- Forms half of one side of a welding robot's floor track. Two in line make a 2,400 mm side; the other side is the same, turned round. 800 a year.
- Heights are from the floor, distances from the track's centre plane.
- On top, at 280: a guide rail 28 wide, centred at 124, with M8 screws every 80 mm; and, on one side of the track only, a rack 25 wide, from 64 to 89, with M6 screws every 150 mm. On that side both need a straight shoulder to lie against, and the rail is the master. The other side's rail stands 0.25 mm further out, free of its shoulder, and is aligned by the carriage.
- Below, at 80: foot brackets at the track's ends and middle, and a tie plate, with M10 screws at 77.5. An 8 mm dowel at 77.5, midway along the part, places the tie plate and sets how far apart the sides stand.
- At the track's ends: a plate with M14 screws at 97.5, heights 137 and 252, and an 8 mm dowel at 124, height 272. A buffer on it takes 7 kN at height 335.
- Outer face: switches and splice plates on M8 screws at heights 178 and 240, some of them placed on site. An M4 earth screw at height 219.
- A drive hangs between the sides; keep 54 mm clear of the centre plane.
- Spatter and dust.

A long part with the same features all along it suits an extrusion, and 800 a year carries the die. I use 6063-T6, 85 by 200 mm and 1,200 long.

The top wall is 16 mm for the rail and rack threads, the bottom 14 mm for the M10 screws. The sides need only 6 mm, with two webs between them. Two 12 mm cores run the full length and are tapped M14 at the ends. Two slots in the outer face take M8 nuts anywhere along the track.

An extruded face isn't straight enough for a rail. Both seats are therefore milled, with a 3 mm high rib left between them, from 89 to 110. Rack and rail push against its two flanks, so one set-up makes them parallel.

The buffer levers the end plate off about its lower edge: the upper M14 screw sees some 9 kN, or about 10 MPa of shear in 28 mm of thread. Two 8 mm dowel holes in each end level the seats at the splice.

CAD program (build123d, mm):

```python
"""Track beam."""

import math
from collections import namedtuple
from build123d import *

TRACK_X = 10
BEAM_L = 1200
BEAM_W, BEAM_H, BEAM_X, BEAM_Z, PORT_Z, SLOT_Z = 85, 200, 97.5, 80, (137, 252), (178, 240)
BEAM_TOP, BEAM_SIDE = BEAM_Z + BEAM_H, BEAM_X + BEAM_W / 2
BEAM_WALLS = (16, 14, 6)  # top, bottom, sides
DATUM_H = 3  # the rib between the milled seats, which master rail and rack are pushed against
BRACKET_W = 100
UNDER_X = 77.5
RAIL_X = 124
RAIL_W = 28
RAIL_PITCH = 80
GAUGE_DOWEL = (8, 20)
MODULE = 2
PINION_TEETH = 32
RACK_W = 25
RACK_PITCH = 150
RACK_HOLE_X = 79
DRIVE_X = -24
SIDE = Rot(90, 0, 0)
FLIP = Rot(180, 0, 0)
UPRIGHT = Rot(-90, 0, 0)  # z along y
OUTWARD = Rot(90, 90, 0)  # z along x, x along y, y up
PITCH = {3: 0.5, 4: 0.7, 5: 0.8, 6: 1, 8: 1.25, 10: 1.5, 12: 1.75, 14: 2, 16: 2, 24: 3}
CUT = Mode.SUBTRACT
Holes = namedtuple("Holes", "kind face points d depth through top_d top_depth")


def level(z):
    """A face that looks up, at that height."""
    return Pos(0, 0, z)


def under(z):
    """A face that looks down; its y runs the other way."""
    return Pos(0, 0, z) * FLIP


def polar(r, angle, centre=(0, 0)):
    return centre[0] + r * math.cos(math.radians(angle)), centre[1] + r * math.sin(math.radians(angle))


def grid(xs, ys):
    return [(x, y) for x in xs for y in ys]


def tapped(face, points, m, depth, through=False):
    return Holes("tap", face, points, m, depth, through, 0, 0)


def reamed(face, points, d, depth, through=False):
    return Holes("ream", face, points, d, depth, through, 0, 0)


def spun(profile):
    """A solid of revolution about z through the points (r, z)."""
    return Solid.revolve(Face(Wire.make_polygon([(r, 0, z) for r, z in profile])), 360, Axis.Z)


def prism(face, z0, z1, mode=Mode.ADD, at=Location()):
    add(at * Solid.extrude(Pos(0, 0, z0) * face, (0, 0, z1 - z0)), mode=mode)


def drill(*groups):
    for h in groups:
        r, top = h.d / 2, h.top_d / 2
        mouth = [(top, 3), (top, -h.top_depth), (r, -h.top_depth)] if h.top_depth else [(top, 0), (r, r - top)] if top else [(r, 0)]
        end = [(r, -h.depth), (0, -h.depth)]
        if h.kind in ("tap", "ream") and not h.through:  # the drill goes on past the tap or reamer
            core, more = (r - PITCH[h.d] / 2, 2 * PITCH[h.d]) if h.kind == "tap" else (r, 1)
            end = [(r, -h.depth), (core, -h.depth)] * (core < r) + [(core, -h.depth - more), (0, -h.depth - more - core * math.tan(math.radians(20)))]
        tool = spun([(0, mouth[0][1]), *mouth, *end])
        add([h.face * Pos(x, y) * tool for x, y in h.points], mode=CUT)


def corners(points, r=0):
    """The circles that round a polygon's corners (x, y) or (x, y, radius), given anticlockwise."""
    out = []
    for before, here, after in zip(points[-1:] + points[:-1], points, points[1:] + points[:1]):
        p, radius = Vector(*here[:2]), here[2] if len(here) > 2 else r
        a, b = (Vector(*before[:2]) - p).normalized(), (Vector(*after[:2]) - p).normalized()
        centre = p + (a + b).normalized() * radius / math.sin(math.radians(a.get_angle(b)) / 2)
        out.append((centre.X, centre.Y, math.copysign(radius, b.cross(a).Z)))
    return out


def tangents(circles):
    """The straight edges from each circle (x, y, r) to the next; r is negative in a hollow corner."""
    out = []
    for (x0, y0, r0), (x1, y1, r1) in zip(circles, circles[1:] + circles[:1]):
        angle = math.degrees(math.atan2(y1 - y0, x1 - x0) - math.acos((r0 - r1) / math.hypot(x1 - x0, y1 - y0)))
        out.append((polar(r0, angle, (x0, y0)), polar(r1, angle, (x1, y1))))
    return out


def outline(circles):
    """The face inside the circles and their tangents."""
    lines, edges = tangents(circles), []
    for (a, b), (c, _) in zip(lines, lines[1:] + lines[:1]):
        edges.append(Edge.make_line(a, b))
        if math.dist(b, c) > 1e-6:
            edges.append(Edge.make_tangent_arc(b, Vector(b) - Vector(a), c))
    return Face(Wire(edges))


def oblong(x0, x1, y0, y1, r):
    return corners([(x0, y0), (x1, y0), (x1, y1), (x0, y1)], r)


RACK_LINE = DRIVE_X - TRACK_X - MODULE * PINION_TEETH / 2
DATUM_RIB = (RACK_W - MODULE - RACK_LINE, RAIL_X - RAIL_W / 2)
BEAM_RAIL_HOLES = tapped(level(BEAM_TOP), grid([RAIL_X], [RAIL_PITCH * k for k in range(-7, 8)]), 8, BEAM_WALLS[0], True)
BEAM_RACK_HOLES = tapped(level(BEAM_TOP), grid([RACK_HOLE_X], [RACK_PITCH * (k + 0.5) for k in range(-4, 4)]), 6, BEAM_WALLS[0], True)
BEAM_UNDER_HOLES = tapped(under(BEAM_Z), grid([UNDER_X], [way * y for way in (-1, 1) for y in (60, BEAM_L / 2 - 0.75 * BRACKET_W, BEAM_L / 2 - BRACKET_W / 4)]), 10, BEAM_WALLS[1], True)
BEAM_EARTH_HOLE = tapped(OUTWARD * level(BEAM_SIDE), [(-370, 219)], 4, BEAM_WALLS[2], True)
BEAM_END_HOLES = [Holes("tap", face * level(BEAM_L / 2), grid([BEAM_X], [way * z for z in PORT_Z]), 14, 32, True, 0, 0) for face, way in ((SIDE, 1), (UPRIGHT, -1))]
BEAM_PIN_HOLES = [reamed(face * level(BEAM_L / 2), grid((68, RAIL_X), [way * (BEAM_TOP - BEAM_WALLS[0] / 2)]), 8, 13) for face, way in ((SIDE, 1), (UPRIGHT, -1))]  # level the seats at the splice
BEAM_GAUGE_HOLE = reamed(under(BEAM_Z), [(UNDER_X, 0)], GAUGE_DOWEL[0], BEAM_WALLS[1], True)


def beam_section(stock=0):
    top, bottom, side = BEAM_WALLS
    with BuildSketch() as voids:
        add(outline(oblong(BEAM_SIDE - BEAM_W + side, BEAM_SIDE - side, BEAM_Z + bottom, BEAM_TOP - top, 0)))
        with Locations(*grid([BEAM_X], PORT_Z)):
            Rectangle(22, 26, mode=CUT)
        with Locations((BEAM_X, PORT_Z[0]), (BEAM_X, sum(SLOT_Z) / 2)):
            Rectangle(BEAM_W, side, mode=CUT)
        with Locations(*grid([BEAM_SIDE], SLOT_Z)):
            Rectangle(42, 27, mode=CUT)
        fillet(voids.vertices(), 2)
    with BuildSketch() as section:
        inner, seat, (rib0, rib1) = BEAM_SIDE - BEAM_W, BEAM_TOP + stock, DATUM_RIB
        add(outline(corners([(inner, BEAM_Z, 1), (BEAM_SIDE, BEAM_Z, 1), (BEAM_SIDE, seat), (inner, seat)], stock)))
        add(outline(oblong(rib0 - stock, rib1 + stock, BEAM_TOP - 1, BEAM_TOP + DATUM_H, 0)))
        add(voids.sketch, mode=CUT)
        with Locations(*grid([BEAM_X], PORT_Z)):
            Circle(6, mode=CUT)
        with Locations(*grid([BEAM_SIDE - 10], SLOT_Z)):  # slots for M8 nuts
            RectangleRounded(12, 16.5, 1, mode=CUT)
            Rectangle(12, 8.5, align=(Align.MIN, Align.CENTER), mode=CUT)
    return section.face()


with BuildPart() as beam:
    prism(beam_section(), -BEAM_L / 2, BEAM_L / 2, at=SIDE)
    drill(BEAM_RAIL_HOLES, BEAM_RACK_HOLES, BEAM_UNDER_HOLES, BEAM_EARTH_HOLE, *BEAM_END_HOLES, *BEAM_PIN_HOLES, BEAM_GAUGE_HOLE)

result = beam.part
```
